Behind the base drum of a robot arm we need a housing for the cabinet's two sockets, the earth bar and a small circuit board. Heights are from the floor, distances from the base axis.

The drum has a flat 108 mm behind the axis, up to height 120, with a 30 × 56 mm cable window centred at 80 and four M5 threads at ±24 across and ±28 up from its middle. Above 120 a loose steel stop slides round the drum's rim at up to 112.3 mm radius; the housing must keep it in. The turntable sweeps past at 141. Up to height 33 the drum stands on a foot, which ends 108 mm behind the axis in the middle and 91 mm behind it at 59 to 76 mm to either side.

The sockets sit on a 125 × 108 × 4 mm panel, screwed at ±57 and ±48.5 mm, and stand 12.5 mm proud of it. They must not stick out. Behind the panel each cable trunk lies in a loop of 26 mm radius.

A 16 mm push button goes on top. The board and its 92 × 90 mm cover go outside on one side wall, fed by cables through an 18 mm bush. The board has four M3 screws, 51 mm apart along the wall and 58 mm up it; the cover has four, 38 mm along and 99 mm up. The earth bar stands upright on two M4 screws, 58 mm apart. The housing carries 200 V wiring and must be earthed. Thirty a year.

Earthing and many threads favour one solid metal piece, so I mill the box from a 6061-T6 block, mostly from its open rear.

It is 134 mm wide and spans heights 23 to 140, which leaves 1 mm under the turntable. The panel sits 17 mm deep. With 4 mm of panel and 12.5 mm of socket, the fronts end 0.5 mm inside the rim.

Behind the panel the room is an octagon. Its cut corners leave ledges for the panel's M3 threads, and its 10.5 mm corner radii let a stout cutter reach the 85 mm depth. Side walls are 4 mm. The wall against the drum is 9 mm, since it carries the box's screws, the earth bar and the earth stud.

At the front two 5 mm cheeks straddle the drum. Above height 119 the face is bored to 113 mm radius, so the sliding stop is shut in with 0.7 mm to spare.

CAD program (FreeCAD, mm):

```python
"""Connector box."""

import FreeCAD as App
import Part
from FreeCAD import Vector

PITCH = {3: 0.5, 4: 0.7, 5: 0.8, 6: 1, 8: 1.25, 12: 1.75, 16: 1, 25: 1.5}
CLEARANCE = {3: 3.4, 4: 4.5, 5: 5.5, 6: 6.6, 8: 9, 12: 13.5}


def corners_of(half_x, half_y, x=0, y=0):
    return [(x + half_x, y + half_y), (x - half_x, y + half_y), (x - half_x, y - half_y), (x + half_x, y - half_y)]


def moved(points, x, y):
    return [(px + x, py + y) for px, py in points]


drum_d = 225
drum_flat = 108
drum_flat_top = 120
window_w, window_h, window_r, window_z = 30, 56, 8.5, 80
box_rear, box_front, box_w, box_z, box_r = 202, 94.5, 134, (23, 140), 5
box_wall = 4
box_bulkhead = 9
box_corner = 10.5
panel_depth = 17
box_mid = sum(box_z) / 2
box_bolts = corners_of(24, 28, 0, window_z)  # across, up
panel_bolts = corners_of(57, 48.5, 0, box_mid)
earth_place = (45, 40)
bar_place = (42, 82)
bar_bolts = [(0, -29), (0, 29)]
button_x = 148
button_hole = 16.2
hood_place = (154, box_mid)
hood_bolts = corners_of(19, 49.5)  # clear of the panel's threads
hood_bush_place = (128, 68)
hood_bush_d = 18
board_place = (168, box_mid)
board_bolts = corners_of(29, 25.5)


def rear(x, points):
    """Points on a face that looks toward -x, given along the piece's -y and z."""
    return [Vector(x, -across, up) for across, up in points]


def far_wall(points):
    """Points on the face that looks toward +y, given along the piece's -x and z."""
    return [Vector(-back, box_w / 2, up) for back, up in points]


def edges_along_x(solid):
    return [e for e in solid.Edges if e.BoundBox.XLength > 1]


def rounded(solid, radius):
    return solid.makeFillet(radius, edges_along_x(solid))


def drilled(points, inward, d, depth):
    return [Part.makeCylinder(d / 2, depth, p, inward) for p in points]


def tapped(points, inward, size, depth):
    """A blind thread, drilled three pitches deeper."""
    core, floor = (size - PITCH[size]) / 2, depth + 3 * PITCH[size]
    tools = []
    for p in points:
        thread = Part.makeCylinder(size / 2, depth, p, inward)
        drill = Part.makeCylinder(core, floor - depth, p + inward * depth, inward)
        tip = Part.makeCone(core, 0, 0.36 * core, p + inward * floor, inward)
        tools.append(thread.fuse([drill, tip]))
    return tools


board_taps = [(board_place[0] - y, board_place[1] + x) for x, y in board_bolts]
box_floor = -drum_flat - box_bulkhead
forward, down, across = Vector(1, 0, 0), Vector(0, 0, -1), Vector(0, -1, 0)

half, inner, (low, high) = box_w / 2, box_w / 2 - box_wall, box_z
box = Part.makeBox(box_rear - box_front, box_w, high - low, Vector(-box_rear, -half, low))
box = box.makeFillet(box_r, [e for e in edges_along_x(box) if e.CenterOfMass.z > box_mid])
box = box.makeFillet(1, [e for e in edges_along_x(box) if e.CenterOfMass.z < low + 0.1])

# the front straddles the drum, and at the top it follows it, to guide the stop dog
front = Part.makeBox(drum_flat - box_front, 2 * (half - 5), drum_flat_top + 5 - (low - 1), Vector(-drum_flat, 5 - half, low - 1))
front = front.makeFillet(5.5, [e for e in edges_along_x(front) if e.CenterOfMass.z > box_mid])
box = box.cut(front)
box = box.cut(Part.makeCylinder((drum_d + 1) / 2, high - drum_flat_top + 1, Vector(0, 0, high), down))

# recess for the panel, and the room behind it with a ledge in each corner
recess = Part.makeBox(panel_depth, 2 * inner, high - low - 2 * box_wall, Vector(-box_rear, -inner, low + box_wall))
box = box.cut(rounded(recess, 5.5))
tall, cut = (high - low) / 2 - box_wall, 19
quarter = [(inner, tall - cut), (inner - cut, tall)]
octagon = quarter + [(-x, y) for x, y in quarter[::-1]] + [(-x, -y) for x, y in quarter] + [(x, -y) for x, y in quarter[::-1]]
corners = rear(-box_rear, moved(octagon, 0, box_mid))
room = Part.Face(Part.makePolygon(corners + corners[:1])).extrude(forward * (box_rear + box_floor))
box = box.cut(rounded(room, box_corner)).removeSplitter()
window = Part.makeBox(box_bulkhead, window_w, window_h, Vector(box_floor, -window_w / 2, window_z - window_h / 2))
box = box.cut(rounded(window, window_r))

holes = drilled(rear(box_floor, box_bolts), forward, CLEARANCE[5], box_bulkhead)
holes += drilled(rear(box_floor, moved(bar_bolts, *bar_place)), forward, 4, box_bulkhead)
holes += drilled(rear(box_floor, [earth_place]), forward, 5, box_bulkhead)
holes += tapped(rear(panel_depth - box_rear, panel_bolts), forward, 3, 7)
holes += drilled([Vector(-button_x, 0, high)], down, button_hole, box_wall)
holes += drilled(far_wall(board_taps), across, 3, box_wall)
holes += drilled(far_wall([hood_bush_place]), across, hood_bush_d, box_wall)
holes += tapped(far_wall(moved(hood_bolts, *hood_place)), across, 3, 7)
box = box.cut(holes).removeSplitter()

result = box
Part.show(result)
```
